A motor's front ball bearing needs its outer ring held in an aluminium shield, so that it can neither creep round nor move back. The datum is the floor of a recess in the shield, 40.4 mm across, from which the 28 mm outer ring stands 0.15 mm proud. The inner ring reaches 17.1 mm diameter, and a 16 mm shaft collar turns behind it. Four M2.5 threads, 6.8 mm deep, lie on a 33.5 mm circle. Live windings begin 5.15 mm from the floor, and the screws' heads are 1.4 mm high. With the motor pointing up, tool and rotor press back with 25 N. Production is 600 a year.

Room decides this one. From 5.15 mm I take the 0.15 mm nip, a 2 mm plate and 1.4 mm screw heads, which leaves 1.6 mm to the windings.

In so thin a plate I want steel for stiffness, so it is S355, laser-cut flat and zinc plated. Such sheet is sold at 2 mm, so that is the plate's thickness; 1.9 mm would gain only 0.1 mm of room, and the sheet would have to be ground down to it. At 2 mm there is nothing to bend or machine, and no tool to pay for.

The outside is 40 mm, an easy fit in the recess. The 25 mm bore laps the outer ring by 1.5 mm all round and stays well clear of the inner ring and the turning collar. Since the ring stands proud, the four screws pull the plate onto it before the plate can reach the floor. But the ring's 8 mm width may run 0.12 mm under, which leaves only 0.03 mm standing proud. So the recess's floor must be turned 7.85 mm from the shoulder that the ring seats against, +0/-0.05 mm, and then the clamping is certain.

The screw holes are 2.9 mm, with 1.8 mm of metal outside them. M2.5 x 8 screws reach almost 6 mm into the threads.

The part in build123d (millimetres):

```python
"""Bearing retainer. z = 0 is its rear face, toward the windings; the face at z = RETAINER_T bears on the outer ring, 0.15 mm off the recess's floor."""

import math
from build123d import *

RETAINER_D = 40
RETAINER_T = 2  # as the sheet is sold
RETAINER_PCD = 33.5
CLEAR_M2_5 = 2.9
CLIP_ROOM_D = 25


def polar(r, angle):
    return r * math.cos(math.radians(angle)), r * math.sin(math.radians(angle))


def corners(x, y):
    return [(x, y), (-x, y), (-x, -y), (x, -y)]


RETAINER_SCREWS = corners(*polar(RETAINER_PCD / 2, 45))

with BuildPart() as retainer:
    with BuildSketch():
        Circle(RETAINER_D / 2)
        Circle(CLIP_ROOM_D / 2, mode=Mode.SUBTRACT)
        with Locations(*RETAINER_SCREWS):
            Circle(CLEAR_M2_5 / 2, mode=Mode.SUBTRACT)
    extrude(amount=RETAINER_T)

result = retainer.part
```
